In a robot joint, the steel cup of a strain wave gear is screwed to the output bearing. I need the piece under the screw heads, and it must also hold the front end of a thin cable tube on the joint's axis.

Zero is the inner face of the cup's boss; forward is toward the output. The boss is 40 mm across and 5 mm thick, with a 20 mm bore that continues into the bearing ring. Eight M5 screws, class 12.9, sit on a 30 mm circle at about 10 kN each. On the same circle, midway between screws, two 4 mm dowels end flush with the face and must not creep out.

The tube measures 14.96 mm outside and 13 mm inside, and ends 9 mm forward of zero. Behind, the wave generator's screw heads begin 14 mm back. Grease all round, 600 a year.

Two jobs share one turned piece: a flange for the screws and a sleeve for the tube.

The flange is 40 mm across, like the boss, and 3 mm thick. With 5 mm screw heads it takes 8 of the 14 mm behind. It has eight 5.5 mm holes and is solid between them, so it covers the dowels and keeps them in. Each head presses 10,000 / 33 = 300 MPa on its seat. Aluminium would settle under that, and the screws would lose tension. Stainless 303 hardens under pressure and also turns well.

The sleeve, 19.98 mm across, centres in the 20 mm bore. The tube is bonded in a 15 mm bore against a shoulder 9 mm forward of the face, which sets its position along the axis. Beyond the shoulder the way is 13 mm, the same as the tube's, with a chamfered mouth so that no edge catches the cable.

CAD program (build123d, mm):

```python
"""Large cup clamp. The inner face of the cup's boss, zero in the brief, lies at z = -20 here; +z is forward, toward the output."""

import math
from functools import cache
from types import SimpleNamespace
from typing import NamedTuple
from build123d import *

SEAM_GAP = 0.5
SHOULDER_D = 118
FOREARM_ROOT_D = 78
LARGE = SimpleNamespace(
    name="large", od=94, lip=10, ring_w=14, pcd=82, n=8, m=4, out_d=60, pilot=2, out_pcd=48, out_m=5, dowel=4, seal=(70, 5), flange=9, way=26,
    size=25, spline_d=85, spline_w=10, spline_pcd=75, spline_n=12, spline_m=4, cup_l=22, pitch_d=63.5, boss_d=40, boss_t=5, boss_bore=20, boss_pcd=30, boss_m=5,
    tube=15, tube_wall=1, shaft_bore=16, hub_seat=19, front=(30, 42, 7), rear=(25, 37, 7), steady=(15, 21, 4), plug_m=3, stator_d=85, stack=13, winding=5.5, rim=2.2, gap_d=63, rotor_bore=51,
    shield_t=4, shield_m=2.5, brake=(72, 14), brake_pcd=64, brake_m=3, rings=(30, 46), board_d=80, board_hole=15, post=10, lead=4, plate_d=SHOULDER_D, plate_pcd=108, spigot=99,
    torque=(67, 157), motor=(1.4, 11.5, 3000), brake_torque=1.5, grams=(380, 330, 210, 84, 126, 164, 168, 120, 270, 35))
SMALL = SimpleNamespace(
    name="small", od=58, lip=7, ring_w=9, pcd=50, n=6, m=3, out_d=34, pilot=1.5, out_pcd=25, out_m=3, dowel=3, seal=(41, 4), flange=6, way=14,
    size=14, spline_d=50, spline_w=6, spline_pcd=44, spline_n=6, spline_m=3, cup_l=18.5, pitch_d=35.6, boss_d=23, boss_t=3, boss_bore=12, boss_pcd=17.2, boss_m=3,
    tube=10, tube_wall=1, shaft_bore=11, hub_seat=13, front=(20, 32, 7), rear=(15, 24, 5), steady=(10, 15, 4), plug_m=2, stator_d=50, stack=8, winding=4, rim=1.6, gap_d=35, rotor_bore=26,
    shield_t=3, shield_m=2, brake=(42, 10), brake_pcd=36, brake_m=2, rings=(19, 29), board_d=48, board_hole=9, post=6, lead=2.5, plate_d=FOREARM_ROOT_D, plate_pcd=69, spigot=62,
    torque=(7.8, 28), motor=(0.25, 3.4, 5000), brake_torque=0.3, grams=(105, 105, 45, 18, 27, 40, 43, 33, 70, 10))
LARGE.screws = SimpleNamespace(lip=25, keeper=16, output=16, cup=16, spline=20, plug=16, shield=10, brake=16, plate=12, dowel=12)
SMALL.screws = SimpleNamespace(lip=18, keeper=10, output=10, cup=10, spline=16, plug=10, shield=8, brake=12, plate=10, dowel=8)
BOARD_T = 1.6
BOARD_RISE = 6
CLAMP_T = 3
for J in (LARGE, SMALL):
    J.out_z = J.lip + SEAM_GAP + J.pilot
    J.cup_z = -J.ring_w - 1
    J.spline_z = J.cup_z - J.cup_l
    J.motor_z = J.spline_z - J.spline_w
    J.front_z = J.motor_z - 2.5
    J.wall_z = J.front_z - J.front[2]
    J.stack_z = J.wall_z - 1 - J.winding
    J.rear_z = J.stack_z - J.stack - 4
    J.shield_z = J.stack_z - J.stack - J.winding - 3.5
    J.relief_z = J.shield_z + 1
    J.brake_z = J.shield_z - J.shield_t
    J.encoder_z = J.brake_z - J.brake[1]
    J.hub_z = J.brake_z - 3.5
    J.steady_z = J.encoder_z + J.steady[2] - 1
    J.board_z = J.encoder_z - BOARD_RISE
    J.post_z = J.board_z - BOARD_T - J.post
    J.lead_r = J.stator_d / 2 - J.lead / 2 - 1.5


def facing(at, way, x=None):
    """A place whose z axis looks along way."""
    return Plane(at, x or ((0, 1, 0) if abs(Vector(way).X) > 0.99 else Vector(1, 0, 0) - Vector(way) * Vector(way).X), way).location


Z = Vector(0, 0, 1)
CLEAR = {2: 2.4, 2.5: 2.9, 3: 3.4, 4: 4.5, 5: 5.5, 6: 6.6, 8: 9, 10: 11, 12: 13}
HEAD = {2: 3.8, 2.5: 4.5, 3: 5.5, 4: 7, 5: 8.5, 6: 10, 8: 13, 10: 16}
POINT = math.tan(math.radians(20))  # of a carbide drill


class Bore(NamedTuple):
    """A hole from "at" along "way": drilled d by depth, then tapped, counterbored, countersunk or reamed."""
    at: Vector
    way: Vector
    d: float
    depth: float
    blind: bool = False
    tap: float = 0
    tap_depth: float = 0
    pitch: float = 0
    sink_d: float = 0
    sink: float = 0
    cone: float = 0
    ream: bool = False
    draft: float = 0


def circle_of(pcd, n, z, start=0):
    return [Vector(pcd / 2, 0, z).rotate(Axis.Z, start + 360 * k / n) for k in range(n)]


def plain(points, way, d, depth, **more):
    return [Bore(Vector(p), Vector(way), d, depth, **more) for p in points]


def clear(points, way, m, depth, sink=0):
    return plain(points, way, CLEAR[m], depth, sink_d=round(HEAD[m] + 0.4, 1) if sink else 0, sink=sink)


@cache
def hole_shape(d, depth, blind, tap, tap_depth, pitch, sink_d, sink, cone, ream, draft):
    r = d / 2
    mouth = ([(tap / 2, 0), (tap / 2, tap_depth), (r, tap_depth)] if tap else [(sink_d / 2 + sink * math.tan(math.radians(draft)), 0), (sink_d / 2, sink), (r, sink)] if sink
             else [(cone / 2, 0), (r, cone / 2 - r)] if cone else [(r, 0)])
    end = [(r, depth), (0, depth + r * POINT * blind)]
    if tap and not blind:
        mouth, end = mouth[:2], end[1:]
    return Solid.revolve(Face(Wire.make_polygon([(x, 0, z) for x, z in [(0, 0), *mouth, *end]])), 360, Axis.Z)


def drill(holes):
    """Takes the holes out of the part that is being built."""
    add([facing(h.at, h.way) * hole_shape(*h[2:]) for h in holes], mode=Mode.SUBTRACT)


def broken(profile):
    """The corners of a profile of (diameter, z) or (diameter, z, chamfer), as (radius, z)."""
    points, out = [Vector(p[0] / 2, p[1]) for p in profile], []
    for k, p in enumerate(points):
        out += [p + (q - p).normalized() * profile[k][2] for q in (points[k - 1], points[(k + 1) % len(points)])] if len(profile[k]) > 2 else [p]
    return [(p.X, p.Y) for p in out]


def half_section(profile):
    """A turned piece's half section, on the XZ plane."""
    with BuildSketch(Plane.XZ) as half:
        with BuildLine():
            Polyline(*broken(profile), close=True)
        make_face()
    return half.sketch


def sized(make):
    """Builds each size once."""
    made = {}
    return lambda J: made[J.name] if J.name in made else made.setdefault(J.name, make(J))


def clamp_holes(J):
    return clear(circle_of(J.boss_pcd, J.n, J.cup_z - J.boss_t - CLAMP_T, 180 / J.n), Z, J.boss_m, CLAMP_T)


def cable_tube_ends(J):
    return J.encoder_z - 4, J.cup_z + 4


def cup_clamp_profile(J):
    """The cable tube is bonded in it against a shoulder."""
    seat, stop, way = J.cup_z - J.boss_t, cable_tube_ends(J)[1], J.tube - 2 * J.tube_wall
    return [(way, stop + 1.5, 0.5), (J.boss_bore - 0.02, stop + 1.5, 0.3), (J.boss_bore - 0.02, seat), (J.boss_d, seat, 0.3), (J.boss_d, seat - CLAMP_T, 0.3), (J.tube, seat - CLAMP_T, 0.3), (J.tube, stop), (way, stop)]


@sized
def make_cup_clamp(J):
    with BuildPart() as clamp:
        revolve(half_section(cup_clamp_profile(J)))
        drill(clamp_holes(J))
    return clamp.part


LARGE.cable, LARGE.tube_socket, SMALL.cable, SMALL.tube_socket, TUBE_SOCKET_ANGLE = 4, 20, 3, 13, 30

result = make_cup_clamp(LARGE)
```
